Over the front of a robot's hull goes a removable hood; this is its top and nose. Measure y forward from the water gun's axis and z up from the hull's top.

- The rear hood ends at y 38, with its top at z 139. Ours continues it, and must slide off forward with the gun in place. The gun's flange is 166 mm in diameter, level with the deck.
- Two flat side plates, inner faces 466 mm apart, are welded to its edges.
- The hull's front face is at y 438. A 12 mm drain hose runs down it, reaching y 453.
- With the barrel at its lowest, a camera's underside sweeps along a line from y 252, z 161 to y 345, z 106.
- Cables under the deck reach z 99 near y 42.

Hands reach under its edges at every battery change. 200 a year.

One folded strip covers top and nose without a seam: DC01 sheet, 2.66 mm, laser cut and bent three times on the brake, then welded to its sides.

The deck runs level at z 139 until y 282, then falls at 35° to z 93. That follows the camera's sweep and leaves just over 4 mm; a level deck would be hit. From y 348 it slopes gently to the nose at y 458, which clears the drain hose, and drops to z 3.

The gun's flange is cleared by a 170 mm circle, of which only an arc falls on this part. It is open at the rear edge, so the cover slides away forward. That edge stands 1 mm ahead of the rear hood.

The cut edges are broken by 0.3 mm and brushed, since hands grip them often.

The part in build123d (millimetres):

```python
"""Front cover. Drawn in the robot's own frame: the gun's axis is at y 62 and the hull's top at z 293, so take these off to get the brief's y and z."""

from build123d import *

DOWN = (Align.CENTER, Align.CENTER, Align.MAX)
CUT = Mode.SUBTRACT
CLEAR = {3: 3.4, 4: 4.5, 5: 5.5, 6: 6.6, 8: 9, 10: 11, 12: 13.5}  # ISO 273 clearance holes
EDGE_BREAK = 0.3
SHEET = 2.66
HULL_HALF = 232
DECK = 432
SKIRT = 296
COVER_NOSE = 520
COVER_BEND = 3
COVER_SEAM = 100
SEAM_GAP = 1
COVER_PLAY = 1
COVER_HALF = HULL_HALF + COVER_PLAY
NOSE_LINE = [(344, DECK), (410, 386), (COVER_NOSE, 368), (COVER_NOSE, SKIRT)]
SLEW_Y = 62
FLANGE_D = 166


def outline(*points, plane=Plane.XY):
    """Face from (u, v) or (u, v, corner radius), looking along the plane's normal."""
    area = sum(a[0] * b[1] - b[0] * a[1] for a, b in zip(points, points[1:] + points[:1]))
    face = Face(Wire.make_polygon([p[:2] for p in (points if area > 0 else points[::-1])]))
    for p in points:
        if len(p) > 2 and p[2]:
            face = face.fillet_2d(p[2], [face.vertices().sort_by_distance((*p[:2], 0))[0]])
    return face.moved(plane.location)


def folded(points, thickness, radius, plane=Plane.XY):
    """Section of a folded sheet: points run along one face, with the metal on their left."""
    line = [Vector(*p) for p in points]
    ways = [(b - a).normalized() for a, b in zip(line, line[1:])]
    near, far = [], []
    for p, a, b in zip(line, ways[:1] + ways, ways + ways[-1:]):
        q, turn = p + Vector(0, 0, 1).cross(a + b) * thickness / (1 + a.dot(b)), a.cross(b).Z
        bent = abs(turn) > 1e-6
        near.append((p.X, p.Y, bent * (radius + thickness * (turn > 0))))
        far.append((q.X, q.Y, bent * (radius + thickness * (turn < 0))))
    return outline(*near, *far[::-1], plane=plane)


def bore(d, depth):
    Cylinder(d / 2, depth, align=DOWN, mode=CUT)


def on(plane, points):
    """Locations on a plane, for holes that go in against its normal."""
    return Locations(*[plane.location * Pos(*p) for p in points])


def top(z):
    return Plane.XY.offset(z)


def holes(plane, points, d, depth):
    with on(plane, points):
        bore(d, depth)


def cover_strip(line, x0, x1):
    """A folded strip of the cover from x0 to x1; its line runs from tail to nose."""
    extrude(folded(line[::-1], SHEET, COVER_BEND, Plane.YZ.offset(x0)), x1 - x0)


def front_cover_blank():
    with BuildPart() as cover:
        cover_strip([(COVER_SEAM + SEAM_GAP, DECK), *NOSE_LINE], -COVER_HALF, COVER_HALF)
        holes(top(DECK), [(0, SLEW_Y)], FLANGE_D + 4, SHEET)
    return cover.part


blank = front_cover_blank()
thickness = SHEET

with BuildPart() as sheet:
    add(blank)
    normals = {}
    for face in sheet.faces():
        for edge in face.edges():
            normals.setdefault(edge, []).append(face.normal_at(edge @ 0.5))
    rims = [e for e, n in normals.items() if n[0].get_angle(n[-1]) > 60 and abs(e.length - thickness) > 0.01]
    chamfer([e for e in rims if not (e.is_closed and 2 * e.radius < CLEAR[10])], EDGE_BREAK)

result = sheet.part
```
